Buyers of our welding ground clamp fit their own cable, and this terminal joins it to the clamp.

- Cable: 70 mm² flexible copper, conductor about 11 mm across. The buyer crimps it on.
- Stud: M8, with a 13 mm hexagon nut on each side of the terminal. The terminal comes off with the outer nut.
- The cable leaves square to the stud, along the jaw. The steel of the jaw lies 7.7 mm below the terminal's seat.
- Current: 500 A at 35% duty, which is 296 A continuous.
- Rain and dust; the cable's pull is taken elsewhere.
- Quantity: 50,000 a year.

Soft copper, 2 mm thick, conducts well and lets the buyer close it by crimping. It is blanked to its finished outline, formed in a die and then pierced, so the 8.4 mm hole isn't drawn out of shape.

The palm is 19 mm wide and carries the nuts' full faces. The barrel is left open as a trough, 13 mm wide inside, so that loose strands can be laid in from above. Its section unrolls to 40.9 mm, and the middle of a 2 mm wall round an 11 mm conductor measures π × 13 = 40.8 mm, so the wings just meet.

The barrel is 18.5 mm long, and its floor sinks 2.3 mm below the seat, which leaves 5.4 mm to the jaw. Palm and barrel run gently into each other. The neck has about 35 mm², half the cable's section, so it will run warmer than the cable and needs a heat test.

CAD program (FreeCAD, mm):

```python
"""Lug."""

import math

import FreeCAD as App
import Part
from FreeCAD import Vector

BOLT_HOLE = 8.4
LUG_T, PALM_R, BARREL_X, LUG_END, SINK = 2, 9.5, -17.5, -36, 2.3
BARREL_W, BARREL_R, FLARE_R = 13, 4.5, 5  # the wings close round a 70 mm2 conductor, 11 across
BARREL_H = 14
LUG_SIDE = [(PALM_R + 1, -4, 0), (PALM_R + 1, LUG_T + 0.3, 0), (-12, LUG_T + 0.3, 6), (BARREL_X, 4, 3), (BARREL_X, BARREL_H, 2.5), (LUG_END, BARREL_H, 2), (LUG_END, -4, 0)]


def outline(corners):
    """A closed outline from (x, z, corner radius), as a face in the XZ plane."""
    points = [Vector(x, 0, z) for x, z, radius in corners]
    edges, starts, ends = [], [], []
    for i, (x, z, radius) in enumerate(corners):
        corner = points[i]
        back = (points[i - 1] - corner).normalize()
        ahead = (points[(i + 1) % len(points)] - corner).normalize()
        half_angle = back.getAngle(ahead) / 2
        reach = radius / math.tan(half_angle)
        starts.append(corner + back * reach)
        if ends:
            edges.append(Part.LineSegment(ends[-1], starts[-1]).toShape())
        ends.append(corner + ahead * reach)
        if radius:
            middle = corner + (back + ahead).normalize() * (radius / math.sin(half_angle) - radius)
            edges.append(Part.Arc(starts[-1], middle, ends[-1]).toShape())
    edges.append(Part.LineSegment(ends[-1], starts[0]).toShape())
    return Part.Face(Part.Wire(edges))


def extrude_both(face, reach):
    """The face extruded by the vector reach to either side."""
    return face.translated(reach * -1).extrude(reach * 2)


def lug_form(inset, past=4):
    """What the lug's sheet is wrapped round: the barrel's sunken trough, which flares out flat toward the palm."""
    half, flare = BARREL_W / 2 + LUG_T - inset, FLARE_R + inset
    rear, front, top = LUG_END - past, PALM_R + past, BARREL_H + 2 * past
    floor = outline([(rear, inset - SINK, 0), (BARREL_X, inset - SINK, 12), (-PALM_R, inset, 12), (front, inset, 0), (front, top, 0), (rear, top, 0)])
    trough = extrude_both(floor, Vector(0, 3 * PALM_R, 0))

    flare_start = Vector(BARREL_X, half, 0)
    flare_middle = Vector(BARREL_X + flare * math.sqrt(0.5), half + flare * (1 - math.sqrt(0.5)), 0)
    flare_end = Vector(BARREL_X + flare, half + flare, 0)
    shoulder = Vector(BARREL_X + flare, 2 * PALM_R, 0)
    wall = [
        Part.LineSegment(Vector(rear, half, 0), flare_start).toShape(),
        Part.Arc(flare_start, flare_middle, flare_end).toShape(),
        Part.LineSegment(flare_end, shoulder).toShape(),
        Part.LineSegment(shoulder, Vector(front, 2 * PALM_R, 0)).toShape(),
    ]
    mirrored = [edge.mirror(Vector(0, 0, 0), Vector(0, 1, 0)) for edge in reversed(wall)]
    front_edge = Part.LineSegment(Vector(front, 2 * PALM_R, 0), Vector(front, -2 * PALM_R, 0)).toShape()
    rear_edge = Part.LineSegment(Vector(rear, -half, 0), Vector(rear, half, 0)).toShape()
    walls = Part.Face(Part.Wire(wall + [front_edge] + mirrored + [rear_edge]))
    form = extrude_both(walls, Vector(0, 0, 2 * top)).common(trough)

    # the two long edges at the bottom of the barrel
    bottom = [
        edge
        for edge in form.Edges
        if edge.BoundBox.ZMax < inset - SINK + 0.01 and edge.BoundBox.YLength < 0.01
    ]
    return form.makeFillet(BARREL_R + LUG_T - inset, bottom)


outer, inner = lug_form(0), lug_form(LUG_T)
side = extrude_both(outline(LUG_SIDE), Vector(0, 2 * PALM_R, 0))
plan_wire = Part.Wire([
    Part.Arc(Vector(0, -PALM_R, 0), Vector(PALM_R, 0, 0), Vector(0, PALM_R, 0)).toShape(),
    Part.LineSegment(Vector(0, PALM_R, 0), Vector(LUG_END - 1, PALM_R, 0)).toShape(),
    Part.LineSegment(Vector(LUG_END - 1, PALM_R, 0), Vector(LUG_END - 1, -PALM_R, 0)).toShape(),
    Part.LineSegment(Vector(LUG_END - 1, -PALM_R, 0), Vector(0, -PALM_R, 0)).toShape(),
])
plan = extrude_both(Part.Face(plan_wire), Vector(0, 0, 2 * BARREL_H))
bolt_hole = Part.makeCylinder(BOLT_HOLE / 2, 2 * BARREL_H, Vector(0, 0, -BARREL_H))

result = outer.cut(inner).common(side).common(plan).cut(bolt_hole)
Part.show(result)
```
